Stands a 98 kg robot arm on the floor and carries its turning joint. 400 a year, in a workshop with splashes.

Datum: floor level on the turning axis, x forward, z up, mm.
- Floor: four M16 bolts on a 264 square; two 6 mm pins, placed as you choose. An M6 in the foot's front edge takes the earth conductor to the control cabinet.
- Joint: steel face, 130 across, at z = 202, with a 45 × 4 spigot, twelve M10 threads on a 108 circle and an 8 mm pin at (0, −54), 10 long. Its oil drains through this part.
- Load: 1,400 N m tilting, 900 N m turning.
- Connection box on x = −162: M6 at (y, z) = (−24, 56), (−24, 146), (24, 146), (24, 104), and at (0, 130) for the screw that earths base and box. Its 44 mm cable entry is at (36, 60).
- End stop, same face, z = 198: M8 at y = ±22, 8 mm pin between.
- Drum, inner radius 156: six radial M6 at z = 32, at 20, 72, 124, 216, 278 and 340°.
- Zero post at 150°, z = 170: M4 at radii 168 and 177.
- Cable bracket, z = 22: M4 at (−97, 87), (−107, 81).
- Cables roll between radii 95 and 145 above z = 30.

Stiffness matters more than weight in a part that never moves, so I choose ductile iron. At 400 a year it is sand cast and milled.

The load goes straight down through a hollow cone under the joint. Its wall is about 11 mm thick near the top, where 1,400 N m gives about 9 MPa. The cone stays inside radius 92 above z = 30, which leaves the ring free for the cables.

The joint is screwed from below through a 24 mm deck. The spigot's bore centres it, so the pin gets a radial slot and only sets the angle. The oil runs down a blind hole in the deck to a plug on the cone's front.

The foot is 324 mm square and 22 mm thick. A wall rises from its rear edge for the connection box, with a taller tower in the middle for the stop. A window in the wall passes the cables, and its sill lets water out. A low rim takes the drum's screws.

The model, in CadQuery:

```python
"""Base frame."""

import math
import cadquery as cq

PITCH = {4: 0.7, 6: 1.0}
TAP_DRILL = {4: 3.3, 6: 5.0, 10: 8.5}
CLEARANCE = {10: 11, 16: 17.5}
STOCK = 3  # on cast faces that are machined
DRAFT = 2
OUTPUT_Z, OUTPUT_PCD, OUTPUT_SCREWS = 35, 108, 12  # the main reducer's output face
CARRIER_SPIGOT, CARRIER_SPIGOT_HEIGHT, SPIGOT_SEAL_GAP = 45, 4, 1.6  # an O-ring under the spigot closes the carrier's bore
DOWEL_LENGTH = 20
DOWEL_SEAT = 10  # how deep a dowel sits in a reducer's output
DOWEL_SLOT = (10, 8.02)  # radial: the pilot centres a link, and the dowel only clocks it
A1_SEAT_Z = 237
PLUG_THREAD, PLUG_HEAD = 10, 14
BRIDGE_SCREWS = (-36, -48)


def polar(radius, angle, z=0.0):
    return cq.Vector(radius * math.cos(math.radians(angle)), radius * math.sin(math.radians(angle)), z)


FOOT, FOOT_THICK, FOOT_CORNER, FOOT_HOLES = 324, 22, 30, 264
BASE_TOP = A1_SEAT_Z - OUTPUT_Z
BASE_DECK = 24
PEDESTAL = [(0, 10), (100, 10), (100, FOOT_THICK), (92, FOOT_THICK + 8), (73, BASE_TOP + STOCK), (0, BASE_TOP + STOCK)]
PEDESTAL_ROOM = [(0, -60), (78, -60), (80.5, -STOCK), (65, BASE_TOP - BASE_DECK - 2), (0, BASE_TOP - BASE_DECK - 2)]
DRUM_R = 160
DRUM_THICK = 4
DRUM_SCREW_ANGLES, DRUM_SCREW_Z = (20, 72, 124, 216, 278, 340), 32
RIM_INSIDE, RIM_TOP = 147, 42
WALL_X, WALL_Y, WALL_TOP, WALL_INSIDE = -FOOT / 2, (-70, 96), 180, 149  # the rear wall that carries the connection box
TOWER_HALF, TOWER_TOP = 33, 217
WALL = cq.Plane(origin=(WALL_X, 0, 0), xDir=(0, -1, 0), normal=(-1, 0, 0))
BOX_TAPS = [(-y, z) for y, z in ((-24, 56), (-24, 146), (24, 146), (24, 104))]
STOP_Z = 198
A1_DRAIN_X, A1_DRAIN_Z = 73, 188  # behind the drum, under the lowest point of the gear
A1_DRAIN = cq.Plane(origin=(A1_DRAIN_X, 0, A1_DRAIN_Z), xDir=(0, 1, 0), normal=(1, 0, 0))
LOOP_R = 126  # the turning joint's cable loop rolls at this radius
BASE_BRIDGE = cq.Plane(origin=polar(LOOP_R - 1, 122, FOOT_THICK), xDir=polar(1, 122 - 90), normal=(0, 0, 1))
FOOT_PINS = [(150, 85), (150, -85), (-85, 150), (-85, -150)]  # two take the foundation's pins, all four hold the casting on the mill
EARTH_X = FOOT / 2 - 2.5
EARTH_SEAT = cq.Plane(origin=(EARTH_X, 0, FOOT_THICK / 2), xDir=(0, 1, 0), normal=(1, 0, 0))  # for the bonding conductor to the cabinet
WALL_FIXTURE_HOLES = [(-88, z) for z in (124, 146)]  # hold the casting on the mill
BASE_EARTH = (0, 130)  # its screw bonds the connection box too
A1_GAUGE_ANGLE = 150
POST_SEAT = cq.Plane(origin=(0, 0, 170), xDir=polar(1, A1_GAUGE_ANGLE), normal=(0, 0, 1))
POST_TAPS = [(168, 0), (177, 0)]
UNDERSIDE = cq.Plane(origin=(0, 0, 0), xDir=(1, 0, 0), normal=(0, 0, -1))
DECK_UNDERSIDE = cq.Plane(origin=(0, 0, BASE_TOP - BASE_DECK - 3), xDir=(1, 0, 0), normal=(0, 0, -1))


def revolved(profile):
    """A solid of revolution from points (radius, height)."""
    return cq.Workplane("XZ").polyline(profile).close().revolve(360, (0, 0, 0), (0, 1, 0))


def rounded(width, height, corner):
    return cq.Sketch().rect(width, height).vertices().fillet(corner)


def boss(at, width, height, corner, reach, draft=DRAFT):
    """A drafted pad that stands on the parting plane."""
    less = 2 * math.tan(math.radians(draft)) * reach
    top = rounded(width - less, height - less, corner).moved(cq.Location(cq.Vector(0, 0, reach)))
    return cq.Workplane("XY", origin=at).placeSketch(rounded(width, height, corner), top).loft(ruled=True)


def tap(part, seat, points, d, depth):
    """Blind threads are drilled deeper than they are finished."""
    return (
        part.copyWorkplane(cq.Workplane(seat))
        .pushPoints(points).hole(d, depth, clean=False)
        .copyWorkplane(cq.Workplane(seat))
        .pushPoints(points).hole(TAP_DRILL[d], depth + 2 * PITCH[d], clean=False)
    )


# rear wall, and the tower for the stop
wall = (
    boss((WALL_X + 18, sum(WALL_Y) / 2, -STOCK), 47, WALL_Y[1] - WALL_Y[0] + 7, 4, WALL_TOP + STOCK, draft=1.05)
    .union(boss((WALL_X + 18, 0, -STOCK), 47.5, 2 * TOWER_HALF + 8, 4, TOWER_TOP + STOCK, draft=1.05))
    .cut(revolved([(0, -10), (WALL_INSIDE - 3, -10), (WALL_INSIDE + 2, TOWER_TOP + 1), (0, TOWER_TOP + 1)]))
)
rim = revolved([(RIM_INSIDE - 2, FOOT_THICK - 1), (DRUM_R - DRUM_THICK - 0.2, FOOT_THICK - 1), (DRUM_R - DRUM_THICK - 0.6, RIM_TOP), (RIM_INSIDE, RIM_TOP)])

base = (
    cq.Workplane("XY", origin=(0, 0, -STOCK))
    .placeSketch(rounded(FOOT, FOOT, FOOT_CORNER))
    .extrude(FOOT_THICK + STOCK, taper=DRAFT)
    .faces(">Z").edges().fillet(2)
    .union(wall)
    .union(revolved(PEDESTAL))
    .union(rim)
    .cut(revolved(PEDESTAL_ROOM))
)

# foot
base = (
    base.cut(cq.Workplane(UNDERSIDE).rect(FOOT + 80, FOOT + 80).extrude(STOCK), clean=False)
    .copyWorkplane(cq.Workplane(UNDERSIDE))
    .pushPoints(FOOT_PINS).cskHole(6, 7, 90, depth=FOOT_THICK + 1, clean=False)
    .cut(
        cq.Workplane("XY").center(EARTH_X + 12, 0).rect(24, 46).extrude(FOOT_THICK + 1).edges("|Z").fillet(11),
        clean=False,
    )
    .copyWorkplane(cq.Workplane("XY", origin=(0, 0, FOOT_THICK)))
    .rarray(FOOT_HOLES, FOOT_HOLES, 2, 2).cboreHole(CLEARANCE[16], 34, 2, depth=FOOT_THICK, clean=False)
    .copyWorkplane(cq.Workplane(BASE_BRIDGE))
    .pushPoints([(x, 0) for x in BRIDGE_SCREWS]).hole(4, FOOT_THICK, clean=False)
)
base = tap(base, EARTH_SEAT, [(0, 0)], 6, 12)

# pilot bore, dowel slot and screw holes for the reducer's carrier
spigot_r, spigot_floor = CARRIER_SPIGOT / 2, BASE_TOP - CARRIER_SPIGOT_HEIGHT - SPIGOT_SEAL_GAP
base = (
    base.cut(cq.Workplane("XY", origin=(0, 0, BASE_TOP)).circle(110).extrude(STOCK), clean=False)
    .cut(
        revolved([(0, BASE_TOP), (spigot_r + 0.5, BASE_TOP), (spigot_r, BASE_TOP - 0.5), (spigot_r, spigot_floor), (0, spigot_floor)]),
        clean=False,
    )
    .copyWorkplane(cq.Workplane("XY", origin=(0, 0, BASE_TOP)))
    .pushPoints([(0, -OUTPUT_PCD / 2)]).slot2D(*DOWEL_SLOT, 90)
    .cutBlind(-(DOWEL_LENGTH - DOWEL_SEAT + 1), clean=False)
    .copyWorkplane(cq.Workplane(DECK_UNDERSIDE))
    .polarArray(OUTPUT_PCD / 2, 15, 360, OUTPUT_SCREWS)
    .cboreHole(CLEARANCE[10], 18, 3, depth=BASE_DECK + 3, clean=False)
)

# oil drain
base = (
    base.copyWorkplane(cq.Workplane("XY", origin=(0, 0, BASE_TOP)))
    .pushPoints([(0, 0)]).hole(12, BASE_TOP - A1_DRAIN_Z + 5, clean=False)
    .cut(cq.Workplane(A1_DRAIN).circle((PLUG_HEAD + 2) / 2).extrude(8), clean=False)
    .copyWorkplane(cq.Workplane(A1_DRAIN))
    .pushPoints([(0, 0)]).cboreHole(TAP_DRILL[PLUG_THREAD], PLUG_THREAD, 10, depth=A1_DRAIN_X, clean=False)
)

# rear wall
base = (
    base.cut(cq.Workplane(WALL).center(0, 105).rect(400, 300).extrude(9), clean=False)
    # cable window, whose sill drains the drum under the connection box
    .cut(cq.Workplane(WALL).center(-36, 55).rect(72, 70).extrude(-36).edges("|X").fillet(14), clean=False)
    .copyWorkplane(cq.Workplane(WALL))
    .pushPoints(BOX_TAPS).hole(6, 17, clean=False)
    .copyWorkplane(cq.Workplane(WALL))
    .pushPoints([(-22, STOP_Z), (22, STOP_Z)]).hole(8, 15, clean=False)
    .copyWorkplane(cq.Workplane(WALL))
    .pushPoints([(0, STOP_Z)]).cskHole(8, 9, 90, depth=13, clean=False)
    .copyWorkplane(cq.Workplane(WALL))
    .pushPoints([BASE_EARTH]).hole(6, 14, clean=False)
    .copyWorkplane(cq.Workplane(WALL))
    .pushPoints(WALL_FIXTURE_HOLES).hole(5.5, 46, clean=False)
    .cut(
        cq.Workplane(POST_SEAT).center(170, -17).rect(84, 56).extrude(WALL_TOP - POST_SEAT.origin.z).edges("|Z").fillet(11),
        clean=False,
    )
)
base = tap(base, POST_SEAT, POST_TAPS, 4, 9)

# drum screws
for a in DRUM_SCREW_ANGLES:
    seat = cq.Plane(origin=polar(DRUM_R - DRUM_THICK, a, DRUM_SCREW_Z), xDir=(0, 0, 1), normal=polar(1, a))
    base = base.copyWorkplane(cq.Workplane(seat)).pushPoints([(0, 0)]).hole(6, 12, clean=False)

result = base
```
